This upright plate carries the motor at the rear of a syringe pump and ties the frame's two guide rods. Heights are from the motor's axis, depths forward from the motor's mounting face.
- Motor: NEMA 17, 0.47 kg, 60 mm long; pilot 22 x 2 mm; four M3 x 12 screws on a 31 mm square, which may enter it by 4 mm.
- Two 8 mm rods, 29 mm either side and 2 mm below the axis, come from the front and end 0.1 mm short of the motor's face. Each has a 10 mm washer there.
- Four M3 standoffs, 5 mm across flats, 29 mm either side, 10.5 mm above and 14.5 mm below the axis. Their ends lie at a depth of 9 mm.
- A 19 mm coupling turns on the axis from a depth of 6.5 mm forward.
- The rods pull with up to 320 N between them. Motor torque is 0.09 N m, its heat about 1 W.
- 300 a year, without tooling.

The motor must be in line with the rods, so its register and the rod holes have to come from one set-up. I use 10 mm cast acrylic: with 1 W the motor stays cool enough for it, and a laser cuts the outline without tooling. The register, rod holes and seats are then machined together.

The register is 22.05 mm wide and 3 mm long, for the 2 mm pilot. In front of it the hole opens to 28 mm, which leaves 4.5 mm round the coupling.

Cast sheet varies in thickness. I buy it graded to 10 mm plus or minus 0.5, since ungraded sheet can come thinner than 9 mm and would leave the standoffs no seat. The standoffs' seats are therefore milled to leave 9 mm, and those of the motor's screws to leave 8 mm. A 12 mm screw then always enters the motor by 4 mm. The rod holes are reamed to 8.05 mm, with a lead-in at the front where the rods enter. Two 3.4 mm holes above the motor stay empty.

The part in CadQuery (millimetres):

```python
"""Motor plate, drawn lying flat. The motor stands on its underside, z = 0, and z points forward; y points up, with the motor's axis at y = 47."""

import cadquery as cq

SHEET = 10
SEAT = 9  # standoffs stand on seats milled this far from each plate's other face, so the frame's length doesn't hang on the sheet
MOTOR_SCREW_SEAT = 8  # likewise: the screws go 4 into the motor
SEAT_D = 6.5
WIDTH = 80
REAR_TOP = 89
TOP_RADIUS = 5
FOOT_RADIUS = 2
AXIS_Z = 47
ROD_Y = 29
ROD_Z = 45
STANDOFF_RISE = 12.5
SPARE_Y, SPARE_Z = 11, 77.5
MOTOR_OPENING = 28
REGISTER_D, REGISTER_LENGTH = 22.05, 3  # behind the opening, bored for the NEMA 17 pilot
ROD_HOLE = 8.05
LEAD_IN = 0.8  # 0.3 is left on the thinnest sheet
CLEAR = {3: 3.4, 4: 4.5, 6: 6.6}
MODULE = 20
MOTOR_HOLES = 31


def pair(y, z):
    return [(-y, z), (y, z)]


def square(side, y=0, z=0):
    return [(y + a * side / 2, z + b * side / 2) for a in (-1, 1) for b in (-1, 1)]


RODS = pair(ROD_Y, ROD_Z)
UPPER_STANDOFFS = pair(ROD_Y, ROD_Z + STANDOFF_RISE)
STANDOFFS = UPPER_STANDOFFS + pair(ROD_Y, ROD_Z - STANDOFF_RISE)
SPARES = pair(SPARE_Y, SPARE_Z)
MOTOR_SCREWS = square(MOTOR_HOLES, 0, AXIS_Z)


def plate_blank(bottom, top):
    return (
        cq.Workplane("XY")
        .center(0, (bottom + top) / 2)
        .rect(WIDTH, top - bottom)
        .extrude(SHEET)
        .edges("|Z").edges(">Y")
        .fillet(TOP_RADIUS)
        .edges("|Z").edges("<Y")
        .fillet(FOOT_RADIUS)
    )


plate = (
    plate_blank(MODULE, REAR_TOP)
    .faces(">Z")
    .workplane(origin=(0, 0, SHEET))
    .pushPoints([(0, AXIS_Z)])
    .hole(REGISTER_D)
    .pushPoints(SPARES)
    .hole(CLEAR[3])
    .pushPoints([(0, AXIS_Z)])
    .hole(MOTOR_OPENING, SHEET - REGISTER_LENGTH)
    .pushPoints(MOTOR_SCREWS)
    .cboreHole(CLEAR[3], SEAT_D, SHEET - MOTOR_SCREW_SEAT)
    .pushPoints(STANDOFFS)
    .cboreHole(CLEAR[3], SEAT_D, SHEET - SEAT)
    .pushPoints(RODS)
    .cskHole(ROD_HOLE, ROD_HOLE + 2 * LEAD_IN, 90)
)

result = plate
```
